Design the seal round the rising stem of a small water valve. Heights are from the top end of the bonnet that surrounds the stem.

- Stem shank: 8.9 mm, smooth and greased. It turns 3.5 times while it moves 6.1 mm.
- Below: a cone in the bonnet, 11.8 mm wide at height 0 and 9 mm at -2. The seal must stay still in it.
- Around and above: a screwed nut with a 13 mm bore. When set, its flat roof is at height 2, with a 9.2 mm hole for the shank.
- Drinking water at 10.3 bar and up to 80 °C comes from below while the valve is open.
- If it weeps, tightening the nut must press it closer to the shank.
- The drag must not make the wheel stiff.
- Quantity: 100,000 yearly.

A ring that fills its room completely passes the nut's pressure on to the shank. The closed room holds about 188 mm³, and I give the ring 196 mm³, about 4 % more, so that the rubber is pushed inward as the nut is set.

Free, it is 12.2 mm across, which drops easily into the 13 mm bore, and stands 2.5 mm above the bonnet's end. Rubber changes shape but hardly shrinks, so the nut presses that down to about 2.1 mm, where the room is full: the 8 mm³ of extra rubber, over the room's 70 mm² ring, takes up 0.1 mm. The nut is stopped there, a tenth above its given place; forced on to 2 mm, it would make the wheel stiff. The underside follows the bonnet's cone, where the rubber grips and does not turn with the stem.

The bore is 8.7 mm, only 0.2 mm tight on the shank, so the drag stays light until the nut is tightened.

It is compression moulded in nitrile rubber, of a grade certified for hot drinking water. The mould parts at the flat end, which keeps flash off the sealing bore.

The part in OpenSCAD (millimetres):

```openscad
// Packing. Drawn free: the nut's roof presses it into its cone until it fills the nut's bore and closes on the greased shank.

$fn = 96;

stem_bore = 9;
packing_d = 12.2;
packing_bore = 8.7;
packing_h = 2.5;  // 4 % more rubber than the closed gland holds
cone_d = 11.8;
cone_h = 2;  // the packing's seat in the bonnet, which keeps it from turning

drop = cone_h * (cone_d - packing_bore) / (cone_d - stem_bore);

// A solid of revolution about z, from an outline of [radius, height] points.
module turned(points) {
    rotate_extrude()
        polygon(points);
}

turned([
    [packing_bore / 2, -drop],
    [cone_d / 2, 0],
    [packing_d / 2, 0],
    [packing_d / 2, packing_h],
    [packing_bore / 2, packing_h]
]);
```
